- One ring of a pool cleaner's scrubbing brush. Five sit side by side on a sleeve, and there are two sleeves.
- 300,000 a year, plus spares that owners fit by hand.
- Sleeve: 36 mm across and 135 long between end shoulders 39.6 across. Two opposite keys, 3 wide and 1.6 high, run its whole length.
- The pool floor lies 46 mm from the axis; the chassis above leaves a radius of 49.
- It turns at 150 rpm, both ways, while the machine moves at 0.3 m/s.
- It should sweep grit from tile, liner and concrete without lifting the front wheels.
- Chlorine, salt, sun.

To touch the floor without carrying the machine, the blades must be soft and barely too long. Their radius is 46.5 mm as moulded; the sleeve widens the bore by 0.45 mm all round and thins the hub a little, which moves the tips out to some 46.9. The floor is at 46, so it bends them by up to 0.9 mm. That is little allowance for wear, a trade for keeping weight on the tyres; the room would allow somewhat longer ones.

There are 24 straight blades, 2.1 mm thick at the root and 1.3 mm at the tip, which work alike in both directions. They are 23.5 mm long on a 27 mm hub, so 3.5 mm stays open between rings.

The bore is 35.1 mm at its middle, so the ring grips the 36 mm sleeve. TPE stretches the 13% needed to pass the end shoulders by hand. Two slots fit over the keys, which carry the torque.

It is injection moulded and parted on its middle plane, from which blades, hub and bore all have draft.

CAD program (CadQuery, mm):

```python
"""Brush. One row of blades, keyed and stretched on the holder; z = 0 in its middle."""

import math
import cadquery as cq

LEAST = 0.6
BRUSH_R = 46.5
BRUSH_L = 135
BLADES, BLADE_PARTS, BLADE_GAP = 24, 5, 3.5
HOLDER_D = 36
HOLDER_KEY = (3, 1.6)


def tan(degrees):
    return math.tan(math.radians(degrees))


BRUSH_PITCH = BRUSH_L / BLADE_PARTS

root, corners = HOLDER_D / 2 + 3.6, []
for k in range(BLADES):
    c, s = math.cos(2 * math.pi * k / BLADES), math.sin(2 * math.pi * k / BLADES)
    corners += [(r * c - v * s, r * s + v * c) for r, v in ((root, -1.05), (BRUSH_R, -0.65), (BRUSH_R, 0.65), (root, 1.05))]

half = BRUSH_PITCH / 2
draft = half * tan(LEAST)
hub_r = root - 0.5
bore_r = (HOLDER_D - 0.9) / 2
key_w, key_h = HOLDER_D + 2 * HOLDER_KEY[1], HOLDER_KEY[0]

hub = cq.Workplane(obj=cq.Solid.makeCone(hub_r, hub_r - draft, half))
bore = cq.Workplane(obj=cq.Solid.makeCone(bore_r, bore_r + draft, half))
key = (
    cq.Workplane("XY")
    .rect(key_w, key_h)
    .workplane(offset=half)
    .rect(key_w + 2 * draft, key_h + 2 * draft)
    .loft(ruled=True)
)

brush = (
    cq.Workplane("XY")
    .polyline(corners)
    .close()
    .extrude((BRUSH_PITCH - BLADE_GAP) / 2, taper=LEAST)
    .union(hub)
    .cut(bore)
    .cut(key)
    .mirror("XY", union=True)
)

result = brush
```
